- Job: the side electrode of a plasma wafer boat, one at each side. It holds six wafers on its inner face, which is the opposite face on the other side of the boat.
- Datum: middle of the lower edge, x along, y up, in mm.
- Electrode pitch 13.25, open gap 11.
- Tie rods, 6 mm: x = 0, ±175, ±350, ±525 at y = 8 and 177; 250 N each.
- Row rods, 8 mm: x = ±570 and ±590, y = 115. Contact blocks bear at x = ±(560 to 600), y = 106 to 124.
- Opposite polarity: blocks and nuts from x = ±560 outward, y = 0 to 30. Keep 5 mm away.
- Wafers, 156 square: centres at y = 95, x = -439.5 and every 175 on, turned 3° clockwise. Each rests on three 6 mm press pins, at (79.6, 25), (-79.6, -55) and (-60, -79.6) in the wafer's own axes.
- Wafer backs must be shielded from the tube, yet pump down.
- 480 °C, 2 mbar, silane and ammonia plasma; acid cleaning.
- 1,000 a year.

Pitch less gap fixes the thickness at 2.25 mm. Graphite conducts, bears the heat and plasma, and can be routed dry from ground sheet.

The body is 1,066 x 185 mm, so it ends 27 mm short of the opposite polarity's blocks. Only the tabs reach x = ±600. They are 18 mm high, like the block faces they meet, and run into the body with 25 mm radii.

The wafer pockets stay closed to shield the wafers' backs. Each is a 140 mm square recess, 0.3 mm deep, which leaves 8 mm of land under the wafer's rim. Three 2 mm vents let the space behind the wafer pump down. The recess is cut in both faces, so the same piece fits either side of the boat; 1.65 mm of web remains.

Rod holes are 6.2 and 8.2 mm for easy threading. The 18 pin holes are reamed to 6 mm for the press fit.

The part in build123d (millimetres):

```python
"""Outer plate."""

from build123d import *

PLATE_T = 2.25
PLATE_L, PLATE_H, CORNER_R = 1200, 185, 5
BAYS, BAY, TIE_EDGE = 6, 175, 8
HIGH_TAB_TOP, TAB_R = 124, 25
TIE_HOLE, ROW_HOLE = 6.2, 8.2
BODY_L = BAYS * BAY + 2 * TIE_EDGE
TIE_PLACES = [((i - BAYS / 2) * BAY, y) for y in (PLATE_H - TIE_EDGE, TIE_EDGE) for i in range(BAYS + 1)]
WAFER, WAFER_Y, LEAN = 156, 95, 3
WINDOW, WINDOW_R = 140, 15
RECESS, VENT_D, VENT_CIRCLE, VENTS = 0.3, 2, 60, 3  # closed pockets of the outer plates
SET_BACK = 2
POCKETS = [Pos((i - (BAYS - 1) / 2) * BAY - SET_BACK, WAFER_Y) * Rot(Z=-LEAN) for i in range(BAYS)]
PIN_HOLE = 6
NECK_D = 3.2
PIN_HIGH, PIN_LOW, PIN_ASIDE = 25, 55, 60  # from the middle of the wafer, which slides home up to a friction of 0.4
PIN_OUT = (WAFER + NECK_D) / 2
PIN_PLACES = [pocket * Pos(pin) for pocket in POCKETS for pin in ((PIN_OUT, PIN_HIGH), (-PIN_OUT, -PIN_LOW), (-PIN_ASIDE, -PIN_OUT))]
BLOCK_L = 40
BLOCK_H = 30
BEVEL = 12
ROW_SPACING, ROW_EDGE = 20, 9
ROW_Y = (PLATE_L - BLOCK_L) / 2
INNER, OUTER = ROW_Y - ROW_SPACING / 2, ROW_Y + ROW_SPACING / 2
tab_top = HIGH_TAB_TOP
tab_h = BLOCK_H - BEVEL
rod_y = HIGH_TAB_TOP - ROW_EDGE
windows = False

with BuildPart() as part:
    with BuildSketch() as outline:
        with Locations((0, PLATE_H / 2)):
            RectangleRounded(BODY_L, PLATE_H, CORNER_R)
        with Locations((0, tab_top)):
            Rectangle(PLATE_L, tab_h, align=(Align.CENTER, Align.MAX))
        at_tabs = outline.vertices().filter_by_position(Axis.Y, tab_top - tab_h - 1, tab_top + 1)
        fillet([v for v in at_tabs if abs(v.X) < BODY_L / 2 + 1], TAB_R)
    extrude(amount=PLATE_T)
    for z, depth in [(0, PLATE_T)] if windows else [(0, RECESS), (PLATE_T, -RECESS)]:
        with BuildSketch(Plane.XY.offset(z)), Locations(POCKETS):
            RectangleRounded(WINDOW, WINDOW, WINDOW_R)
        extrude(amount=depth, mode=Mode.SUBTRACT)
    with Locations(TIE_PLACES):
        Hole(TIE_HOLE / 2)
    with Locations([(x, rod_y) for x in (-OUTER, -INNER, INNER, OUTER)]):
        Hole(ROW_HOLE / 2)
    with Locations(PIN_PLACES):
        Hole(PIN_HOLE / 2)
    if not windows:
        with Locations(POCKETS), PolarLocations(VENT_CIRCLE / 2, VENTS):
            Hole(VENT_D / 2)

result = part.part
```
